This part ties one side of a 5U generator to the front rail of a 19 inch rack; support rails carry the weight, and the part takes 150 N forward when plugs are pushed on behind. Measured from the unit's side face, the front of its front panel and its underside, the rail holes lie 20.55 mm outboard at heights of 37.7 and 183.8 mm, the rail's bearing plane is 2 mm ahead of the panel, and the rack face ends 29.3 mm outboard and is 221.5 mm high. The side offers M4 threads 16 mm behind the panel front at heights of 55.75, 110.75 and 165.75 mm, and 36 mm behind it at 35.75 and 185.75 mm; removable covers lap the side by 16 mm at top and bottom, and 1,200 parts are needed a year, for left and right, beside a black front panel.

An angle does the job: one leg on the unit's side, one on the rail. I laser cut it from 3 mm 5052, bend it once and powder coat it black.

The load acts 17.5 mm from the leg's outer face. The bend is 177.5 mm high, so the stress is 150 × 17.5 / (177.5 × 3² / 6) = 10 MPa, far below yield.

The face keeps the full 221.5 mm, but the leg starts 22 mm from each end. That leaves the cover laps free, so a cover comes off with the ears in place. The leg reaches 45 mm behind the panel front and takes all five M4 screws through 4.5 mm holes.

Two slots, 10 mm wide and 7 mm high, give the rack screws sideways play. Everything is symmetrical about mid-height, so one part turned over serves both sides. The outer corners are rounded to 3 mm.

CAD program (build123d, mm):

```python
"""Rack ear, drawn in place on the unit: x runs outboard from the unit's middle, y forward from its rear face, z up from its underside.
The unit's side face is at x = 212 and the front of its front panel at y = 575."""

from build123d import *

CLEAR = {3: 3.4, 4: 4.5, 5: 5.5, 6: 6.6}
WIDTH, DEPTH, HEIGHT, T = 424, 575, 220, 2
SIDE = WIDTH / 2
LIP_SCREW = 10.5
SIDE_SCREW_Z = (35, 116, 187)
RACK_W, RACK_H, RACK_HOLES = 482.6, 221.5, (465.1, 146.1)  # IEC 60297 rack, 5U
EAR_T, EAR_Y, EAR_LEG, EAR_NOTCH = 3, 580, 50, 22
PLATE_Y = 325
PLATE_Z = 111
PLATE_T = 20


def facing(way, points):
    return [Plane(p, z_dir=way).location for p in points]


SIDE_REAR, SIDE_PLATE, SIDE_COVER, SIDE_FRONT, SIDE_EAR = [
    {s: facing((s, 0, 0), [(s * x, y, z) for y in ys for z in zs]) for s in (-1, 1)} for x, ys, zs in (
        (SIDE, [13], SIDE_SCREW_Z),
        (SIDE, [PLATE_Y + y for y in (-120, -40, 40, 120)], [PLATE_Z + PLATE_T / 2]),
        (SIDE, range(50, 520, 155), [LIP_SCREW, HEIGHT - LIP_SCREW]),
        (SIDE + EAR_T, [DEPTH - 16], [RACK_H / 2 + z for z in (-55, 0, 55)]),
        (SIDE + EAR_T, [DEPTH - 36], [RACK_H / 2 + z for z in (-75, 75)]))]


def fold(plane, points, start, end, t=T):
    """Sheet bent along a middle line, inside radius one thickness, from start to end along the plane's normal."""
    with BuildSketch(plane.offset(start)) as section:
        with BuildLine():
            FilletPolyline(*points, radius=1.5 * t)
        trace(line_width=t)
    extrude(section.sketch, end - start, dir=plane.z_dir)


def block(xs, ys, zs, mode=Mode.ADD):
    with Locations((sum(xs) / 2, sum(ys) / 2, sum(zs) / 2)):
        Box(*[abs(b - a) for a, b in (xs, ys, zs)], mode=mode)


def holes(places, d, depth=9):
    with Locations(*places):
        Cylinder(d / 2, depth, align=(Align.CENTER, Align.CENTER, Align.MAX), mode=Mode.SUBTRACT)


x, y = SIDE + EAR_T / 2, EAR_Y - EAR_T / 2
with BuildPart() as ear:
    block((SIDE, RACK_W / 2), (EAR_Y - EAR_T, EAR_Y), (0, RACK_H))
    block((SIDE, SIDE + 3 * EAR_T), (DEPTH, EAR_Y), (EAR_NOTCH - EAR_T, RACK_H - EAR_NOTCH + EAR_T), Mode.SUBTRACT)
    fold(Plane.XY, [(x, EAR_Y - EAR_LEG), (x, y), (RACK_W / 2, y)], EAR_NOTCH, RACK_H - EAR_NOTCH, EAR_T)
    fillet(ear.edges().filter_by(Axis.Y).group_by(Axis.X)[-1], 3)
    holes(SIDE_FRONT[1] + SIDE_EAR[1], CLEAR[4])
    with BuildSketch(Plane.XZ.offset(-EAR_Y)), Locations((RACK_HOLES[0] / 2, RACK_H / 2)), GridLocations(0, RACK_HOLES[1], 1, 2):
        SlotOverall(10, 7)
    extrude(amount=EAR_T, mode=Mode.SUBTRACT)

result = ear.part
```
